Motors leave the works with a ground, oiled shaft end that has to arrive without rust or scratches. Design the cover that travels on it and is thrown away at installation.

- Shaft: 19 h6, 37 mm long in front of a 24 mm collar, with a hard steel tip that can also damage its neighbours in the box.
- A rubber band, about 8 mm wide, is wound over the cover and must be able to draw it tight on the shaft.
- Comes off forward by hand, without tools, and leaves nothing behind.
- The shaft should stay visible for inspection.
- 20,000 a year.

Clear PET film lets the shaft be inspected and isn't harmed by oil. It is cut flat on a steel-rule die and rolled warm round a mandrel, so it keeps its shape without a seam or a mould.

The film is 0.25 mm thick and rolled to 19.1 mm inside, an easy slide over the shaft. It wraps 355°, which leaves a slit of about 0.8 mm. To close onto the shaft it has to lose only π x 0.1 = 0.3 mm of its girth, so the band can pull it tight before the edges meet. Without the slit it would stay loose.

At 48.5 mm long, it starts 1 mm from the collar and stands 12.5 mm past the shaft's tip. The tip therefore sits back inside the tube, away from the carton and the next motor. A pull forward takes film and band off together.

The part in CadQuery (millimetres):

```python
"""Shaft guard. z = 0 is its front end, 12.5 ahead of the shaft's tip; z runs back towards the collar."""

import cadquery as cq

SHAFT_D = 19
GUARD_LONG = 48.5
GUARD_T = 0.25
GUARD_WRAP = 355
GUARD_BORE = SHAFT_D + 0.1

inner = GUARD_BORE / 2
guard = (
    cq.Workplane("XZ")
    .polyline([(inner, 0), (inner + GUARD_T, 0), (inner + GUARD_T, GUARD_LONG), (inner, GUARD_LONG)])
    .close()
    .revolve(GUARD_WRAP, (0, 0, 0), (0, 1, 0))
)

result = guard
```
